- Disposable piston that draws liquid into a syringe barrel and pushes it out, with 52 mm of travel. It must seal without grease.
- Datum: the barrel's inner floor, piston fully down.
- Barrel: polypropylene, bore 17.84 mm, open at 70.8. A ridge on its floor, 13.4 to 15.8 mm across, stands 3.1 mm high. The nozzle's bore runs 49.7 mm down from the floor, from 4.8 to 0.8 mm. As little liquid as possible may stay behind.
- Just above the barrel, up to 77.8, a steel spring leaves an opening 17.4 mm wide for the stem.
- A coupling grips the upper end from the side. A flat anvil at 82.8 pushes down with up to 30 N. Two sprung jaws leave an 8.2 mm space under it. From 2.1 mm below the anvil they slope in, 0.5 mm down for each 0.7 mm inward, and reach 6.8 mm at 2.6 mm. They stay so down to 4.1 mm, with a 5.6 mm entry. They pull up with up to 30 N.
- 10,000 a year, used once.

HDPE is softer than the polypropylene barrel and slides on it dry, so the seal can be part of the piston. The lip measures 18.04 mm, 0.2 mm more than the bore. It sits on a skirt about 0.9 mm thick, freed by a groove 3.2 mm deep, so it springs inward without pressing hard. The barrel's ridge fills that groove when the piston is down. A 45 mm cone fills the nozzle, with about 0.15 mm of clearance.

The stem is a cross of ribs 16.9 mm wide, stiff for little plastic, and guided by the bore. It is 0.5 mm narrower than the spring's opening above the barrel, so it can't be widened to fill the bore.

At the top an 8 mm head stands on a 6.6 mm waist. The head's underside is conical, so the jaws wedge it up against the anvil without play. A hole 9 mm deep keeps the head from sinking in the mould. At the waist 30 N gives about 1.2 MPa. Crown and lip are formed in one unsplit slide, so no parting line crosses the seal.

The part in build123d (millimetres):

```python
"""Piston."""

from build123d import *

BORE, LIP_TIGHT, LIP_Z, SKIRT = 17.84, 0.2, 0.9, 3.2
RELIEF = [(6.6, 0), (6.8, SKIRT), (7.8, SKIRT), (8.1, 0.1)]  # behind the lip; a ridge on the barrel's floor drives its air out
FLOOR_Z = 49.7
STEM_R, HEAD_R, WAIST_R, HEAD_Z = 8.45, 4, 3.3, 132.5
HEAD_CONE = [(WAIST_R, -2.8), (HEAD_R, -2.3)]  # the head's underside
CUT = Mode.SUBTRACT


def turned(*points):
    """A solid of revolution about Z from (radius, height) corners."""
    with BuildPart() as solid:
        with BuildSketch(Plane.XZ):
            Polygon(*points, align=None)
        revolve(axis=Axis.Z)
    return solid.part


lip, top = (BORE + LIP_TIGHT) / 2, HEAD_Z - FLOOR_Z
with BuildPart() as piston:
    with BuildSketch(Plane.XY.offset(SKIRT + 0.8)):  # cross-ribbed stem
        Rectangle(2 * STEM_R, 1.6)
        Polygon((0.9, 0), (0.7, STEM_R), (-0.7, STEM_R), (-0.9, 0), (-0.7, -STEM_R), (0.7, -STEM_R), align=None)
    extrude(amount=top - SKIRT - 10)
    add(turned((HEAD_R - 0.2, top - 9.7), (9, top - 14), (9, top), (HEAD_R - 0.2, top)), mode=CUT)
    # crown with its sealing lip on a springy skirt, and the cone that empties the nozzle
    add(turned((0, -45), (0.45, -45), (2.25, 0), *RELIEF, (lip - 0.2, 0.1), (lip, 0.5), (lip, LIP_Z),
               (lip - 0.2, 1.6), (lip - 0.4, SKIRT + 1), (0, SKIRT + 1.2)))
    add(turned((0, top - 11), (HEAD_R, top - 11), (HEAD_R, top - 5.4), (WAIST_R, top - 4.4), *[(r, top + z) for r, z in HEAD_CONE],
               (HEAD_R, top - 1), (WAIST_R, top), (1.8, top), (1.6, top - 9), (0, top - 9)))

result = piston.part
```
